Soft ice cream leaves through a vertical 22 mm bore in a polished acrylic block. A sliding plug opens and shuts it. Heights are from the bottom of the bore, which is 136 mm long.

- The side port opens into the bore between 10.7 and 25.1 mm.
- An actuator moves the plug 25 mm with up to 200 N. Its yoke has a slot open to the front: 24 mm wide and 6.4 mm high for a head, over lips 5.6 mm thick with a 13.5 mm gap. With the valve shut, the head's top stands at 165 mm.
- A thin plate closes the bore's bottom edge and shapes the ice cream; it must not be struck.
- Seals: standard 18 x 2 mm O-rings.
- Shut, no mix may stay in the spout.
- Washed daily by hand. 400 a year.

All features are round, so the plug is turned from acetal, which slides on acrylic without scratching it and is safe with food. It measures 21.85 mm in the 22 mm bore and 164.5 mm in length.

Shut, the nose stands 0.5 mm above the bottom plate, so the spout is pushed empty. Raised by 25 mm, less 0.4 mm of play between head and slot, it stands at 25.1 mm, level with the top of the port.

The lower O-ring sits 5 mm above the nose. That puts it below the port when shut and above it when open. The second ring, 50 mm higher, keeps mix from climbing and guides the plug. Grooves of 18.7 mm diameter squeeze the rings by 17%.

A 12 mm neck, 7 mm long, under a 6 mm head slides into the yoke without tools. The plug is first lifted about 1 mm off the plate by hand: resting on it, the head's underside stands at 158.5 mm and catches the lips, whose top is at 158.6 mm. The chamfer on the head's top then leads it in. At 200 N the neck sees under 2 MPa.

CAD program (build123d, mm):

```python
"""Piston, built upward from its nose at z = 0. HEAD_SPAN and PISTON_SPAN are heights in the machine, where the bore's bottom lies at 780.
Shut, the nose stands 0.5 above the bore's bottom and has pushed the spout empty. Its head slides into the yoke from the front."""

import math
from build123d import *

HEAD_SPAN = (780, 916)
PISTON_D = 22
PISTON_SPAN = (HEAD_SPAN[0] + 0.5, 945)
PISTON_RINGS = (5, 55)
PISTON_HEAD = 6
PISTON_NECK = (12, 7)


def span(middle, size):
    return middle - size / 2, middle + size / 2


def outline(points, radii=0):
    """A polygon with rounded corners."""
    points = [Vector(p) for p in points]
    radii = radii if isinstance(radii, (list, tuple)) else [radii] * len(points)
    edges, ends = [], []
    for k, (p, r) in enumerate(zip(points, radii)):
        a, b = (points[k - 1] - p).normalized(), (points[(k + 1) % len(points)] - p).normalized()
        half = math.radians(a.get_angle(b)) / 2
        run = r / math.tan(half) if r else 0
        ends.append((p + a * run, p + b * run))
        if r:
            edges.append(Edge.make_three_point_arc(p + a * run, p + (a + b).normalized() * (r / math.sin(half) - r), p + b * run))
    edges += [Edge.make_line(ends[k - 1][1], e[0]) for k, e in enumerate(ends) if (ends[k - 1][1] - e[0]).length > 1e-6]
    face = Face(Wire(edges))
    return face if face.normal_at().Z > 0 else -face


def turned(profile, mode=Mode.ADD):
    """Revolves a profile of (diameter, z) about z."""
    with BuildSketch(Plane.XZ) as sketch:
        add(outline([(d / 2, z) for d, z in profile]))
    revolve(sketch.sketch, axis=Axis.Z, mode=mode)


d, long, (neck, neck_long) = PISTON_D - 0.15, PISTON_SPAN[1] - PISTON_SPAN[0], PISTON_NECK
grooves = [(PISTON_D - 3.3, *span(z, 2.6)) for z in PISTON_RINGS] + [(neck, long - PISTON_HEAD - neck_long, long - PISTON_HEAD)]
with BuildPart() as part:
    turned([(0, 0), (d - 1, 0), (d, 0.5), *[p for root, low, high in grooves for p in ((d, low), (root, low), (root, high), (d, high))], (d, long - 1), (d - 2, long), (0, long)])

result = part.part
```
